Shut in the live parts of a feeder's electromagnet, so that neither fingers nor vibration can reach them.

Origin: centre of the pole faces, x towards the mount. The E-shaped core is 46 mm high and 20 mm wide, with 35 mm between its outer legs, and is welded to a steel mount at x 38. A wound coil with flanges 32.4 x 41.4 mm sits on the centre leg from x 2.5 to 32.5. On its near flank, out to 21.3 mm from the centre line, lie a thermal fuse and three soldered joints. Two leads, whose PTFE insulation is etched so that resin bonds to it, leave through a bush of 4 mm bore in the 10 mm thick mount, level with the centre and 18 mm to the near side. An M4 hole for the earth screw is tapped right through the mount, 12 mm to the near side and 19 mm below the centre. The magnet slides between side plates 47 mm apart, and its pole faces must stay clean, because the air gap is set on them. The coil gives off about 4 W and shakes at 100 Hz. 1,500 magnets a year.

Fuse, joints and fine wire differ a little on every magnet, so a cover would leave gaps where wires could shake and break. Epoxy poured round them holds each one still and carries the coil's heat to the core better than air does.

The mould goes on the wired magnet with its poles up. The mount is then the floor, and resin would run out through the bush and into the earth hole, which reaches 0.5 mm under the block. So before pouring, putty round the leads closes the bush's outer mouth, and a greased M4x10 screw, turned in from the back until it is level with the floor, fills the earth hole. Both are taken away once the resin has set, which leaves the thread free for the earth screw. The block is 45 mm wide, which leaves 1 mm to each side plate and 1.2 mm of resin over the fuse. It is 35 mm high, filling the space between the outer legs, with 10 mm corner radii.

Resin runs from the mount to 1 mm short of the poles, so the faces stand proud and a feeler touches only iron. It also fills the bush round the two leads, which fixes them where they pass the steel. The price is repair: if the fuse blows, the whole magnet is replaced.

The part in FreeCAD (millimetres):

```python
"""Coil potting, drawn in its place in the drive: the centre of the pole faces is at (71.5, 0, 71)."""

import math

import FreeCAD as App
import Part
from FreeCAD import Vector

SIDES = (-1, 1)
BEAM_Z = 36
BEAM_H = 18
MAGNET_Z = 71
MOUNT_X = 114.5
MOUNT_T = 10
LEG, CORE_WINDOW, CORE_L, STACK = 5.5, 12, 38, 20  # outer legs and back are one LEG wide, the centre leg two
CORE_H, POLE_X = 4 * LEG + 2 * CORE_WINDOW, MOUNT_X - MOUNT_T / 2 - CORE_L
SOLE_Z = BEAM_Z + BEAM_H / 2 - MAGNET_Z
CORE_FOOT_X, CORE_FOOT_L = 5, 12  # from the poles
BOBBIN_L, BOBBIN_WALL, BOBBIN_PLAY, BOBBIN_DRAFT, LEAD_SLOT = 30, 0.9, 0.3, 0.5, 4
FLANGE_T, FLANGE_TAPER, FLANGE_RIM, COIL_BUILD, WRAP_T = 0.8, 0.15, 2, 7.5, 0.3
BOBBIN_X = POLE_X + CORE_L - LEG - BOBBIN_L / 2
EYE = (2 * (LEG + BOBBIN_PLAY), STACK + 2 * BOBBIN_PLAY)
POTTING_W, POTTING_R, POLE_PROUD = 45, 10, 1
BUSH_BORE = 4
GROMMET_LIP = 1
FUSE, FUSE_PITCH, FUSE_LEG, FUSE_LEG_D = (5.2, 2.3, 4.1), 3, 10, 0.55  # long legs keep the heat of soldering from it
OUTLET_Y, OUTLET_D, WIRE_PITCH = -18, 6, 2  # through the mount, in line with the coil's leads
WRAP_Y = -EYE[1] / 2 - BOBBIN_WALL - COIL_BUILD - WRAP_T  # the coil's near flank, which carries the fuse and the joints
FUSE_X = BOBBIN_X - 5
JOINT_Y = WRAP_Y - FUSE[1] / 2
LIVE_Z = MAGNET_Z + WIRE_PITCH / 2
ALONG_X = App.Rotation(Vector(0, 1, 0), 90)  # turns z to x, and x to -z
BUSH_AT = App.Placement(Vector(MOUNT_X + MOUNT_T / 2, OUTLET_Y, MAGNET_Z), ALONG_X)
FUSE_AT = App.Placement(Vector(FUSE_X, JOINT_Y, LIVE_Z + FUSE_PITCH / 2), ALONG_X)  # legs toward the outlet
POLES = Vector(POLE_X, 0, MAGNET_Z)
SPOOL = App.Placement(Vector(BOBBIN_X, 0, MAGNET_Z), ALONG_X)


def rectangle(w, h, z):
    x, y = w / 2, h / 2
    return Part.makePolygon([Vector(-x, -y, z), Vector(x, -y, z), Vector(x, y, z), Vector(-x, y, z), Vector(-x, -y, z)])


def rounded_rectangle(w, h, r, z=0):
    x, y = w / 2, h / 2
    a, b = x - r, y - r  # centres of the corners
    d = r * math.sqrt(0.5)
    edges = [
        Part.LineSegment(Vector(-a, -y, z), Vector(a, -y, z)),
        Part.Arc(Vector(a, -y, z), Vector(a + d, -b - d, z), Vector(x, -b, z)),
        Part.LineSegment(Vector(x, -b, z), Vector(x, b, z)),
        Part.Arc(Vector(x, b, z), Vector(a + d, b + d, z), Vector(a, y, z)),
        Part.LineSegment(Vector(a, y, z), Vector(-a, y, z)),
        Part.Arc(Vector(-a, y, z), Vector(-a - d, b + d, z), Vector(-x, b, z)),
        Part.LineSegment(Vector(-x, b, z), Vector(-x, -b, z)),
        Part.Arc(Vector(-x, -b, z), Vector(-a - d, -b - d, z), Vector(-a, -y, z)),
    ]
    return Part.Wire([e.toShape() for e in edges])


def make_core():  # E laminations
    core = Part.makeBox(CORE_L, STACK, CORE_H, Vector(0, -STACK / 2, -CORE_H / 2))
    core = core.fuse(Part.makeBox(CORE_FOOT_L, STACK, LEG, Vector(CORE_FOOT_X, -STACK / 2, SOLE_Z)))
    for s in SIDES:
        z = s * (LEG + CORE_WINDOW / 2) - CORE_WINDOW / 2
        core = core.cut(Part.makeBox(CORE_L - LEG, STACK, CORE_WINDOW, Vector(0, -STACK / 2, z)))
    return core.removeSplitter()


def round_eye(build):
    """Sizes of the outline that lies so far outside the bobbin's tube."""
    r = BOBBIN_WALL + build
    return EYE[0] + 2 * r, EYE[1] + 2 * r, r


def lead_slot():
    """The room in a flange through which the winding's start leaves, clear of the layers."""
    height = FLANGE_T + FLANGE_TAPER
    corner = Vector(-LEAD_SLOT / 2, -EYE[1] / 2 - BOBBIN_WALL - CORE_WINDOW, BOBBIN_L / 2 - height)
    return Part.makeBox(LEAD_SLOT, CORE_WINDOW, height, corner)


def make_bobbin():
    inner = BOBBIN_L / 2 - FLANGE_T
    root = rounded_rectangle(*round_eye(0), inner - FLANGE_TAPER)
    rim = rounded_rectangle(*round_eye(COIL_BUILD + FLANGE_RIM), inner)
    half = Part.makeLoft([root, rim], True, True)
    tube = Part.Face(root).extrude(Vector(0, 0, FLANGE_TAPER - inner))
    flange = Part.Face(rim).extrude(Vector(0, 0, FLANGE_T))
    half = half.multiFuse([tube, flange])
    draft = BOBBIN_L / 2 * math.tan(math.radians(BOBBIN_DRAFT))
    mouth = rectangle(EYE[0] + 2 * draft, EYE[1] + 2 * draft, BOBBIN_L / 2)
    half = half.cut(Part.makeLoft([rectangle(*EYE, 0), mouth], True, True))
    half = half.cut(lead_slot())
    return half.fuse(half.mirror(Vector(0, 0, 0), Vector(0, 0, 1))).removeSplitter()


def make_thermal_fuse():
    fuse = Part.makeBox(*FUSE, Vector(-FUSE[0] / 2, -FUSE[1] / 2, -FUSE[2]))
    legs = [Part.makeCylinder(FUSE_LEG_D / 2, FUSE_LEG, Vector(s * FUSE_PITCH / 2, 0, 0)) for s in SIDES]
    return fuse.multiFuse(legs)


def make_outlet_bush():  # keeps the coil's leads off the mount; the potting holds its flange
    bush = Part.makeCylinder(OUTLET_D / 2, MOUNT_T, Vector(0, 0, -MOUNT_T))
    end = Vector(0, 0, -MOUNT_T - GROMMET_LIP)
    bush = bush.fuse(Part.makeCylinder(OUTLET_D / 2 + GROMMET_LIP, GROMMET_LIP, end))
    return bush.cut(Part.makeCylinder(BUSH_BORE / 2, MOUNT_T + GROMMET_LIP, end))


inserts = [
    make_core().translated(POLES),
    make_bobbin().transformed(SPOOL.toMatrix()),
    make_thermal_fuse().transformed(FUSE_AT.toMatrix()),
    make_outlet_bush().transformed(BUSH_AT.toMatrix()),
]

front = App.Placement(Vector(POLE_X + POLE_PROUD, 0, MAGNET_Z), ALONG_X)
resin = Part.Face(rounded_rectangle(CORE_H - 2 * LEG, POTTING_W, POTTING_R)).extrude(Vector(0, 0, CORE_L - POLE_PROUD))
resin = resin.transformed(front.toMatrix())
plug = Part.makeCylinder(BUSH_BORE / 2, MOUNT_T, Vector(0, 0, -MOUNT_T))  # ends at the putty on the outer mouth
resin = resin.fuse(plug.transformed(BUSH_AT.toMatrix()))
for build, half in ((0, BOBBIN_L / 2), (COIL_BUILD + WRAP_T, BOBBIN_L / 2 - FLANGE_T)):
    winding = Part.Face(rounded_rectangle(*round_eye(build), -half)).extrude(Vector(0, 0, 2 * half))
    resin = resin.cut(winding.transformed(SPOOL.toMatrix()))
for body in inserts:
    resin = resin.cut(body)

result = resin.removeSplitter()
Part.show(result)
```
